- Road wheel of a toy car that steers by skidding on bare floors.
- Datum: the axle's axis, at the face where a 4.6 mm spacer meets the wheel; z outward.
- The floor is 50 mm below the axis. The next wheel's axis is 110 mm away.
- Axle: 2 mm hardened steel, knurled, reaching 8 mm into the wheel. It is pressed in, and its end must find a stop. Its bearing ends at z = -9.1.
- Pin heads stand still at z = -2 and further in. Outward there is room up to z = 19.
- Carries 0.9 N in use and up to 55 N if a child leans on the car. Up to 82 mN m when stalled; 304 rpm.
- 80,000 a year, for a cheap kit.

The floor fixes the diameter at 100 mm, which leaves 10 mm to the next wheel.

Under 55 N the axle bends over the distance from its bearing to the tread, so the tread lies at the wheel's inner side: a rim 5 mm wide, starting at z = 0. It is crowned by 0.5 mm and so touches at its middle, 11.6 mm from the bearing.

ABS in a plain two-plate mould suits the price. A solid wheel would be heavy and slow to cool, so a 2 mm disc carries ribs of 1.2 mm: sixteen blades out to the rim, two rings, and eight and four spokes inside them. Outside the disc the wheel is open between the blades, and the mould halves shut off there. Four of the blades carry eyes with 2 mm holes.

The hub has a blind 1.97 bore, 8 deep, whose floor stops the axle. The wheel is 10.5 wide in all.

CAD program (CadQuery, mm):

```python
"""Wheel. Axis along Z, the inner face at z = 0."""

import math
import cadquery as cq

DRAFT = 1  # degrees, on moulded walls
SLOPE = math.tan(math.radians(DRAFT))
LEAD_IN = 0.3  # at bores and shaft ends
PRESS_D = 1.97
WHEEL_D, WHEEL_W = 100, 10.5
RIM_W, RIM_T, RIM_CROWN = 5, 2.5, 0.5
DISC_R, DISC_T, DISC_TOP = 35, 2, 9.5
BLADES, BLADE_CORNER_R = 16, 45
RIB_T = 1.2  # at the root of every rib
RING_R = (24, 12.5)
RING_SPOKES = (8, 4)  # inside each ring
EYES, EYE_R, EYE_D, EYE_HOLE = 4, 46, 4.6, 2
HUB_D, HUB_DEPTH = 5.8, 8


def revolved(*points):
    """A closed half section through the (r, z) points, turned about Z."""
    return cq.Workplane("XZ").polyline(points).close().revolve(360, (0, 0, 0), (0, 1, 0))


def bore(d, length):
    """A blind bore from z = 0 up, with a lead-in at the open end."""
    r = d / 2
    return revolved((0, 0), (r + LEAD_IN, 0), (r, LEAD_IN), (r, length), (0, length))


def rib_section(at):
    """Outline of a wheel rib, drafted both ways from the disc's outer face."""
    halves = [(RIB_T / 2 + (DISC_T - abs(z - DISC_TOP)) * SLOPE, z) for z in (0, DISC_TOP, WHEEL_W)]
    return [(at + half, z) for half, z in halves] + [(at - half, z) for half, z in reversed(halves)]


outer_r, inner_r = WHEEL_D / 2, WHEEL_D / 2 - RIM_T
wheel = cq.Workplane("XY")

# Blades, and the spokes inside each ring
spans = [(RING_R[0], inner_r + RIM_T / 4), (RING_R[1], RING_R[0]), (HUB_D / 4, RING_R[1])]
for count, (start, end) in zip((BLADES, *RING_SPOKES), spans):
    rib = cq.Workplane("YZ", origin=(start, 0, 0)).polyline(rib_section(0)).close().extrude(end - start)
    for i in range(count):
        wheel = wheel.union(rib.rotate((0, 0, 0), (0, 0, 1), i * 360 / count))

# Eyes at four blade ends
eye_centres = cq.Workplane("XY").polarArray(EYE_R, 180 / EYES, 360, EYES)
wheel = wheel.union(eye_centres.circle(EYE_D / 2).extrude(DISC_TOP, taper=-DRAFT))

# Outside the rim the blades slope back
wheel = wheel.cut(
    revolved((inner_r, RIM_W), (outer_r, RIM_W), (outer_r, WHEEL_W), (BLADE_CORNER_R, WHEEL_W))
)

# Crowned rim
rim = (
    cq.Workplane("XZ")
    .moveTo(outer_r - RIM_CROWN, 0)
    .threePointArc((outer_r, RIM_W / 2), (outer_r - RIM_CROWN, RIM_W))
    .lineTo(inner_r, RIM_W)
    .lineTo(inner_r + RIM_W * SLOPE, 0)
    .close()
    .revolve(360, (0, 0, 0), (0, 1, 0))
)
wheel = wheel.union(rim)

# Rings, disc and hub
for r in RING_R:
    wheel = wheel.union(revolved(*rib_section(r)))
disc_face = cq.Workplane("XY", origin=(0, 0, DISC_TOP))
wheel = wheel.union(disc_face.circle(DISC_R).extrude(-DISC_T, taper=DRAFT))
for amount in (-DISC_TOP, WHEEL_W - DISC_TOP):
    hub = cq.Workplane("XY", origin=(0, 0, DISC_TOP)).circle(HUB_D / 2).extrude(amount, taper=DRAFT)
    wheel = wheel.union(hub)
wheel = wheel.cut(bore(PRESS_D, HUB_DEPTH))

eye_holes = (
    cq.Workplane("XY")
    .polarArray(EYE_R, 180 / EYES, 360, EYES)
    .circle(EYE_HOLE / 2)
    .extrude(WHEEL_W, taper=DRAFT)
)
wheel = wheel.cut(eye_holes)

result = wheel
```
